- Lines the inside of a power supply's steel cover, over live parts, and closes the cover's slots from behind.
- Datum: x forward from the front panel, y right of centre, z up from the underside, mm.
- Cover: inside faces z 39.3 (top) and y -40.48 (left). It ends at x -44, where a separate hood carries on with its inside faces flush. Slots lie between x -56.5 and -43.3, the front row across this seam, and on top reach to y 37.6.
- A live heat sink, x -178 to -70, comes within 2.5 of the top and 3.0 of the left wall.
- Fan bay: behind x -249.5.
- Base: a lip lies under the top right of y 37, and a screw tab at x -85 to -73 reaches in to y 30.5. The floor's top at the left wall is z 1.8.
- The cover has a tongue at the left wall, z 14 to 24, that steps inward ahead of x -46.
- Warm air inside; flame rating V-0.
- Yearly need: 60,000.

A live sink 2.5 from earthed sheet calls for insulation that takes almost none of that gap. I use 0.4 polycarbonate film, V0, cut with a steel-rule die, folded hot once along the top left corner and stuck to the cover.

The film runs from x -245.5, just ahead of the fan, to x -42, so it covers the heat sink's whole length and both rows of slots. On top it stops at y 36.5, 0.5 short of the base's lip, and leaves the last 1.1 of the slots there uncovered; at the left it ends at z 2.0, 0.2 above the floor.

Two cut-outs let it lie flat. One, 14 wide, clears the screw tab, which would otherwise trap the film when the cover is screwed down. The other opens the front edge round the cover's tongue, with 0.2 above and below. The film is black, so the slots look closed from outside.

The part in OpenSCAD (millimetres):

```openscad
// Cover liner. Black film inside the cover; it backs the slots.

$fn = 96;

WIDTH = 82.55;
HEIGHT = 40.1;
SIDE = WIDTH / 2;
REAR = -307;
NOSE = -44;
BASE_T = 1.0;
SKIN_T = 0.8;
UNDER = HEIGHT - SKIN_T;  // underside of cover and hood
LIP_Y = 37;
TAB_W = 12;
SCREW_Y = 35;
TOP_SCREWS = [-79, -278];
LAP_X = NOSE - 2.2;
SLOT_L = 10;
SIDE_SLOTS = [9, 29];
LAP_Z = [SIDE_SLOTS[0] + SLOT_L / 2, SIDE_SLOTS[1] - SLOT_L / 2];
FAN_L = 56;
FAN_X = REAR + SKIN_T;
BAY_X = FAN_X + FAN_L + 0.7;
LINER_T = 0.4;

t = LINER_T;
wall = SKIN_T - SIDE;  // outer face of the side
lip = LIP_Y - 0.5;
bottom = SKIN_T + BASE_T + 0.2;
r = SKIN_T;  // inside radius of the bend
rear = BAY_X + 4;
front = NOSE + 2;
eps = 0.01;

// Quarter arc of the bend, from the top to the side
function bend(radius) = [
    for (i = [0 : $fn / 4])
        let (a = 90 + i * 360 / $fn)
        [wall + t + r + radius * cos(a), UNDER - t - r + radius * sin(a)]
];

function reversed(v) = [for (i = [len(v) - 1 : -1 : 0]) v[i]];

// Bent strip: across the top and down one side
module liner() {
    translate([rear, 0, 0])
        rotate([90, 0, 90])
            linear_extrude(height = front - rear)
                polygon(concat(
                    [[lip, UNDER]],
                    bend(r + t),
                    [[wall, bottom], [wall + t, bottom]],
                    reversed(bend(r)),
                    [[lip, UNDER - t]]
                ));
}

// Notch in the side at the nose lap
module lap_notch() {
    translate([LAP_X - 1, -SIDE, LAP_Z[0] - 0.2])
        cube([front - (LAP_X - 1) + eps, SIDE, LAP_Z[1] - LAP_Z[0] + 0.4]);
}

// Notch in the top edge at the screw tab
module tab_notch() {
    translate([TOP_SCREWS[0], SCREW_Y, UNDER - t / 2])
        cube([TAB_W + 2, 10, 2 * t], center = true);
}

difference() {
    liner();
    lap_notch();
    tab_notch();
}
```
